Ten indoor rovers a year each need a platform on top of a stainless body 72 mm wide and 125.4 mm long, to carry circuit boards and a clear cover, 107.5 × 123.5 mm outside, that may pass on 100 N from a hand. Measured from the centre of the underside (x left, y back), the body's side plates offer upward tabs, 4 × 0.91 mm, at x = ±35.5, y = ±54; the boards' standoffs screw into M3 nuts with 4.5 mm pilots at x = ±42.5, y = −37.5 and 48.5; ready-made looms of leads up to 1.8 mm thick pass through grommets for 8 mm holes at (−20, −51), (20, −51) and (24, 52); and M2.5 screws enter the cover 5 mm up, on the left at y = 53 and on the right at y = −55. Two motors, 68.5 mm long over shaft and tags, and a 51 × 43.5 mm battery must go in from above after the platform is fixed.

The cover needs a surround and the body a weldable top, so this is a shallow tray: 0.76 mm 304, laser-cut, with four rims folded on a brake.

- Size: 110 × 126 mm outside leaves 0.5 mm round the cover. The 7.5 mm rims hold its screws in 2.9 mm holes.
- Load: beside the opening, no sheet runs on inwards to balance a hand on one side of the cover. The rims and the two end strips must carry it, which needs a load test.
- Opening: 70 × 88 mm, so a 68.5 mm motor goes down flat. The 10 mm corner chamfers leave metal near the standoffs.
- Looms: a 2.5 mm slot joins each 8.1 mm grommet hole to the opening, so leads are laid in with their plugs on.
- Location: slots take the body's tabs with 0.2 mm play, and 4.7 mm holes centre the nuts.
- Corners: the side rims run past the end rims with a 0.2 mm gap.

The left rim has a further 1.5 mm hole.

CAD program (build123d, mm):

```python
"""Tray."""

import math
from build123d import *

UP = (Align.CENTER, Align.CENTER, Align.MIN)
SHEET, PLATE = 0.76, 0.91  # thickness of the tray, and of the body's side plates
TUB_W = 72
TRAY_Z = 52.5
TAB_W, TAB_PLAY = 4, 0.2  # length of the side plates' tabs, and the play of their slots in the tray
TRAY_TABS = (-54, 54)  # y of the side plates' tabs in the tray
TRAY_W, TRAY_L, RIM_H, TRAY_BEND_R, CORNER_GAP = 110, 126, 7.5, 0.8, 0.2
OPENING, OPENING_CORNER = (70, 88), 10  # the motors and the battery go in here
LEFT_SCREW_Y, RIGHT_SCREW_Y, RIM_SCREW_Z = 53, -55, 57.5  # unequal, so the cover can be screwed on one way round only
RIM_HOLES = [(1, LEFT_SCREW_Y, 2.9), (-1, RIGHT_SCREW_Y, 2.9), (1, 58.5, 1.5)]  # side, y and diameter
GROMMETS = [(-20, -51), (20, -51), (24, 52)]
GROMMET_HOLE = 8
GROMMET_D = 12
LEAD_SLOT = 2.5
WELD_NUT_PILOT = (4.5, 0.55)
STANDOFFS = [(x, y) for x in (-42.5, 42.5) for y in (-37.5, 48.5)]


def tray_section(width):
    with BuildSketch() as section:
        Rectangle(width, RIM_H, align=(Align.CENTER, Align.MIN))
        fillet(section.vertices().group_by(Axis.Y)[0], TRAY_BEND_R + SHEET)
        with BuildSketch(mode=Mode.SUBTRACT) as inside:
            with Locations((0, SHEET)):
                Rectangle(width - 2 * SHEET, RIM_H, align=(Align.CENTER, Align.MIN))
            fillet(inside.vertices().group_by(Axis.Y)[0], TRAY_BEND_R)
    return section.sketch


def tray_holes():
    with BuildSketch() as holes:
        Rectangle(*OPENING)
        chamfer(holes.vertices(), OPENING_CORNER)
        with Locations(*GROMMETS):
            Circle(GROMMET_HOLE / 2 + 0.05)  # the grommet's maker allows 0.2 over and nothing under
        for x, y in GROMMETS:
            with Locations((x, y - math.copysign(GROMMET_D / 2, y))):
                Rectangle(LEAD_SLOT, GROMMET_D)
        with Locations(*STANDOFFS):
            Circle(WELD_NUT_PILOT[0] / 2 + 0.1)
        with Locations(*[(side * (TUB_W - PLATE) / 2, y) for side in (1, -1) for y in TRAY_TABS]):
            Rectangle(PLATE + TAB_PLAY, TAB_W + TAB_PLAY)
    return holes.sketch


bend = TRAY_BEND_R + SHEET
with BuildPart() as tray:
    extrude(Plane.XZ * tray_section(TRAY_W), amount=TRAY_L / 2 - bend, both=True)
    extrude(Plane.YZ * tray_section(TRAY_L), amount=TRAY_W / 2 - bend, both=True)
    with Locations((0, 0, bend)):  # above the bends the side rims run past the ends of the other two
        with GridLocations(TRAY_W - SHEET, 0, 2, 1):
            Box(SHEET, TRAY_L, RIM_H - bend, align=UP)
        with GridLocations(0, TRAY_L - SHEET, 1, 2):
            Box(TRAY_W - 2 * (SHEET + CORNER_GAP), SHEET, RIM_H - bend, align=UP)
    extrude(tray_holes(), amount=SHEET, mode=Mode.SUBTRACT)
    for side, y, d in RIM_HOLES:
        with Locations((side * TRAY_W / 2, y, RIM_SCREW_Z - TRAY_Z)):
            Cylinder(d / 2, 4 * SHEET, rotation=(0, 90, 0), mode=Mode.SUBTRACT)

result = tray.part
```
